- Stop for the sliding gate between load lock and reactor of a wafer etcher. It meets the roof of the gate's housing, and then slides on it while the gate is pressed sideways onto its seat.
- Gate: aluminium. One glide near each end of its flat top, 123 mm from the middle. The glide's axis is 7 mm from the gate's end and 8 mm from its sealing face. A blind hole up to 6 mm deep can be drilled there.
- Roof: flat bare aluminium, 1.5 mm above the gate's top when the gate stands at its right height.
- Motion: 1.8 mm of sliding under load at each closing and opening, for every wafer.
- Load: 480 N from a 32 mm air cylinder at 6 bar, plus 45 N of air on its bellows, shared by two glides.
- Vacuum with traces of process gas; no grease, no trapped air, few particles.
- 60 a year.

Bare aluminium sliding on aluminium in vacuum would gall and drop particles near the wafer's path. A small PEEK button keeps the two metals apart and needs no grease.

Its head is 1.5 mm thick, which stops the gate at the right height. At 12 mm across it stays 1 mm inside the gate's end. Each glide carries at most 263 N on 106 mm², or 2.5 MPa, which is low for PEEK.

A peg, 6.05 mm in diameter and 5 mm long, is pressed into a 6 mm hole, so no screw head stands in the sliding face. The peg's tip is tapered to start it straight. The hole is 6 mm deep, so the head seats before the peg bottoms.

That leaves a pocket of air under the peg, which would leak slowly into the vacuum. A 1.5 mm hole right through the glide lets it pump out, but alone it would do so freely only while the gate is open. The gate is shut whenever the lock is vented and pumped, and the roof then covers the hole's mouth: some 40 mm³ of air would be held at each glide and seep out slowly. So a slot 1 mm wide and 0.5 mm deep runs across the top from the hole to the rim. Whichever way it points, it opens into the 1.5 mm gap between gate and roof.

The glide is turned from rod in one chucking; the slot is then milled and deburred.

CAD program (build123d, mm):

```python
"""Gate glide."""

from build123d import *

TIGHT = 0.05
CUT = Mode.SUBTRACT


def level(z):
    return Pos(0, 0, z)


def disc(d, z0, z1, at=((0, 0),), mode=Mode.ADD):
    """Cylinders from z0 to z1 at each point or place."""
    with Locations(*[(p if isinstance(p, Location) else Pos(*p)) * level((z0 + z1) / 2) for p in at]):
        Cylinder(d / 2, abs(z1 - z0), mode=mode)


def bore(d, z0, z1, at=((0, 0),)):
    disc(d, z0, z1, at, CUT)


def outline(points):
    """A closed outline; a third number rounds that corner."""
    with BuildSketch() as s:
        with BuildLine():
            Polyline(*[p[:2] for p in points], close=True)
        make_face()
        for x, y, r in (p for p in points if len(p) == 3):
            fillet(s.vertices().sort_by_distance((x, y, 0))[0], r)
    return s.sketch


def turned(profile, mode=Mode.ADD, at=Location()):
    """A profile of (radius, z) revolved about the z of a place."""
    revolve(at * (Plane.XZ * outline(profile)), Axis.Z.located(at), mode=mode)


GLIDE_D, GLIDE_T, GLIDE_PEG, GLIDE_PEG_L, GLIDE_VENT = 12, 1.5, 6, 5, 1.5
GLIDE_SLOT_W, GLIDE_SLOT_H = 1, 0.5

peg = (GLIDE_PEG + TIGHT) / 2
with BuildPart() as p:
    turned([(0, -GLIDE_PEG_L), (peg - 0.3, -GLIDE_PEG_L), (peg, 1 - GLIDE_PEG_L), (peg, 0), (GLIDE_D / 2, 0), (GLIDE_D / 2, GLIDE_T), (0, GLIDE_T)])
    bore(GLIDE_VENT, -GLIDE_PEG_L, GLIDE_T)
    with Locations((0, GLIDE_D / 2, GLIDE_T)):  # from the hole past the rim: the air's way out under the roof
        Box(GLIDE_SLOT_W, GLIDE_D, 2 * GLIDE_SLOT_H, mode=CUT)

result = p.part
```
